- Closes the sea side of an oil reservoir whose sprung piston must feel the sea's pressure.
- Datum: the barrel's mouth, depths measured down from it.
- Aluminium barrel: 224 mm outside, internal thread M206x2, 18 deep.
- Spring: 176 outside, 152 inside, seated 16 deep, pushing up to 1.74 kN.
- The piston's flat crown travels from 188 to 110 deep, and the cap must stop it there. Oil pressure can reach 1 bar over the sea, 3.1 kN on the piston.
- A shoulder screw stands in the piston's centre: 10 mm shoulder, 90 long, head 16 across and 7 high. It must keep spring, piston and cap together while the cap is unscrewed.
- Removed by hand tool on deck. Permanently in sea water.
- Two needed a year.

Acetal doesn't corrode and won't seize in an aluminium thread after months in the sea. The loads are low enough for it, and it turns easily from rod.

A central nose 50 mm across reaches down 110 mm and stops the piston. At worst it carries 3.1 - 1.74 = 1.4 kN. On the ring between its 50 outside and 30 bore that is about 1.1 MPa.

The 30 mm bore gives the screw's head room to rise with the piston. Its floor has a 12 mm hole for the shoulder and lies 99 deep. The head's underside comes down to 188 - 90 = 98, so there is 1 mm of play when the piston is at its lowest. If the cap is unscrewed then, the head catches and the spring can't throw it.

With oil under the piston the screw doesn't protect anyone. When the reservoir is full the head stands 78 higher and catches only after 79 mm, but the thread lets go after 16: the spring throws the cap 63 mm, with some 1.5 kN behind it at the start. So the oil must be drained before the cap is turned, until the top of the screw's head lies 97 below the cap's top, and the drain left open, as the cap then lifts the piston. Engrave "drain oil first" on the cap.

Four 10 mm holes on an 80 mm circle, between nose and spring, let the sea in. They also take a pin spanner.

CAD program (CadQuery, mm):

```python
"""Reservoir cap."""

import cadquery as cq

TANK_BORE = 200
COMP_H = 249
COMP_BASE = 40
COMP_STROKE = 78
COMP_FLOOR = 21

TOMMY_HOLE = 10
COMP_LID, COMP_SPIGOT = 6, 16  # the cap, above the barrel and in it
CAP_STOP = COMP_BASE + COMP_STROKE + COMP_FLOOR - COMP_H
CAGE_SCREW = 10, 90  # shoulder and length: it keeps piston, spring and cap together when the cap is unscrewed
CAGE_SEAT = CAP_STOP + CAGE_SCREW[1] - COMP_STROKE - 1


def cap_profile(bore):
    r = bore / 2
    return [
        (6, CAP_STOP),
        (25 - 1, CAP_STOP), (25, CAP_STOP + 1),
        (25, -COMP_SPIGOT),
        (r + 3 - 1, -COMP_SPIGOT), (r + 3, -COMP_SPIGOT + 1),
        (r + 3, -4),
        (r + 1, -4),
        (r + 1, 0),
        (r + 12, 0),
        (r + 12, COMP_LID - 2), (r + 12 - 2, COMP_LID),
        (15, COMP_LID),
        (15, CAGE_SEAT),
        (6, CAGE_SEAT),
    ]


bore = TANK_BORE

result = (
    cq.Workplane("XZ")
    .polyline(cap_profile(bore))
    .close()
    .revolve(360, (0, 0, 0), (0, 1, 0))
    .faces(">Z")
    .workplane(origin=(0, 0, 0))
    .polarArray(40, 0, 360, 4)
    .hole(TOMMY_HOLE, COMP_LID + COMP_SPIGOT)
)
```
